A robot's frame needs a light cover over its electrics, which must stay visible and within reach; it also carries a latch unit that pulls up with 100 N at each end. From the frame's centre, x forward, it lies on rails with inner edges at y ±325 and x 445 and M5 holes at (25.4, ±335), (177.8, ±335) and (455, ±152.4), and on a ledge with M5 holes at (-254, ±25), ahead of a mast face at x -269. Posts of 12 mm stand on the rail at y -335, and others pass through at y 279.4, x -228.6, -76.2, 279.4 and 431.8; the latch unit covers 242 x 108 mm round (98, 0), with M4 bolts at (135, -13), (135, 41), (213, -13), (213, 41) and their mirror points through its centre, and 4 mm rivets at (-57, ±12) and (253, ±12). Feet slide across at x -31 and 227, in lanes 13 mm wide; one cover is made a year.

I cut it flat by laser from 2 mm 5052 sheet, so that every hole is placed in one pass.

The sheet ends at y ±328, just on the rails and 1 mm clear of the posts at y -335. Only six tabs, 20 mm wide, reach out to the bolts. The posts at y 279.4 pass through 14 mm holes, so their load doesn't rest on the sheet.

Ten holes of 125 mm open the view to the electrics and save about 0.65 kg. They keep out of both sliding lanes, so no foot can drop into one, and clear of the latch unit's outline.

The rear edge at x -267.5 stops 1.5 mm short of the mast. Sheet this thin will flex when the latch pulls; how much is to be tested with the unit bolted on.

The model, in FreeCAD:

```python
"""Main deck."""

import FreeCAD as App
import Part
from FreeCAD import Vector

INCH = 25.4
CLEAR = {3: 3.4, 4: 4.5, 5: 5.5, 6: 6.6, 8: 9}
RIVET_HOLE = {2.5: 2.6, 4: 4.1, 5: 5.1}
SHEET = 2
FRAME_L = 940
FRAME_W = 700
GAUGE = 15
RAIL_PITCH = INCH
BEAM_Y = 11 * RAIL_PITCH
RAIL_BOLT_X, RAIL_BOLT_Y = FRAME_L / 2 - GAUGE, FRAME_W / 2 - GAUGE
DECK_X, DECK_Y, DECK_SPLIT = 448, 328, -268
TAB_W, TAB_REACH = 20, 8
TRACKS = (-6 * RAIL_PITCH, 14 * RAIL_PITCH)
TRACK_BOLT = 3 * RAIL_PITCH
DECK_HOLE, DECK_HOLES = 125, [(60, -255), (140, -130), (63, 130), (143, 255), *[(x, y) for x in TRACKS for y in (-200, -20, 160)]]
MAIN_BOLTS = [*[(k * RAIL_PITCH, s * RAIL_BOLT_Y) for k in (1, 7) for s in (-1, 1)], *[(RAIL_BOLT_X, s * 6 * RAIL_PITCH) for s in (-1, 1)]]
SPACER_D = 12
LINK_T = 6
STATIONS = (-31, 227)
LATCH_X = sum(STATIONS) / 2
LATCH_STROKE = 25
FEET_AT, FEET_ROOM = STATIONS[1] - LATCH_X, 2 * LINK_T + 4  # two feet lie between the outer block and the keeper
KEEPER_AT = FEET_AT + FEET_ROOM / 2
KEEPER_RIVETS = [(-12, 18), (12, 18)]
PIN_FROM = LATCH_STROKE + 2
BASE_L = 2 * FEET_AT - FEET_ROOM
BLOCK_T = 12
BLOCK_BOLTS = (-13, 41)
BLOCKS = (PIN_FROM + 4, BASE_L / 2 - BLOCK_T)
MAST_X = -294
MAST_DEPTH = 50
CLEAT_BOLTS = [(MAST_X + MAST_DEPTH / 2 + GAUGE, y) for y in (-25, 25)]
LATCH_BOLTS = [(s * (x + BLOCK_T / 2), s * y) for s in (-1, 1) for x in BLOCKS for y in BLOCK_BOLTS]
KEEPER_HOLES = [(LATCH_X + s * (KEEPER_AT + y), x) for s in (-1, 1) for x, y in KEEPER_RIVETS]


def patch(x0, x1, y0, y1, radius):
    plate = Part.makeBox(x1 - x0, y1 - y0, SHEET, Vector(x0, y0, 0))
    corners = [e for e in plate.Edges if e.BoundBox.ZLength > SHEET / 2]
    return plate.makeFillet(radius, corners)


def drill(shape, d, spots):
    return shape.cut([Part.makeCylinder(d / 2, SHEET + 2, Vector(x, y, -1)) for x, y in spots])


BEAM_HOLES = [-RAIL_BOLT_X, *[x + s * TRACK_BOLT for x in TRACKS for s in (-1, 1)], RAIL_BOLT_X]


def bolt_tabs(shape, bolts):
    tabs = []
    for x, y in bolts:
        dx, dy = (TAB_W / 2, TAB_REACH) if abs(y) > DECK_Y else (TAB_REACH, TAB_W / 2)
        tabs.append(patch(x - dx, x + dx, y - dy, y + dy, 3))
    return drill(shape.multiFuse(tabs).removeSplitter(), CLEAR[5], bolts)


deck = patch(DECK_SPLIT + 0.5, DECK_X, -DECK_Y, DECK_Y, 3)
deck = bolt_tabs(deck, MAIN_BOLTS)
deck = drill(deck, DECK_HOLE, DECK_HOLES)
deck = drill(deck, SPACER_D + 2, [(x, BEAM_Y) for x in BEAM_HOLES[1:-1]])
deck = drill(deck, CLEAR[5], CLEAT_BOLTS)
deck = drill(deck, CLEAR[4], [(LATCH_X + x, y) for x, y in LATCH_BOLTS])
deck = drill(deck, RIVET_HOLE[4], KEEPER_HOLES)

result = deck
Part.show(result)
```
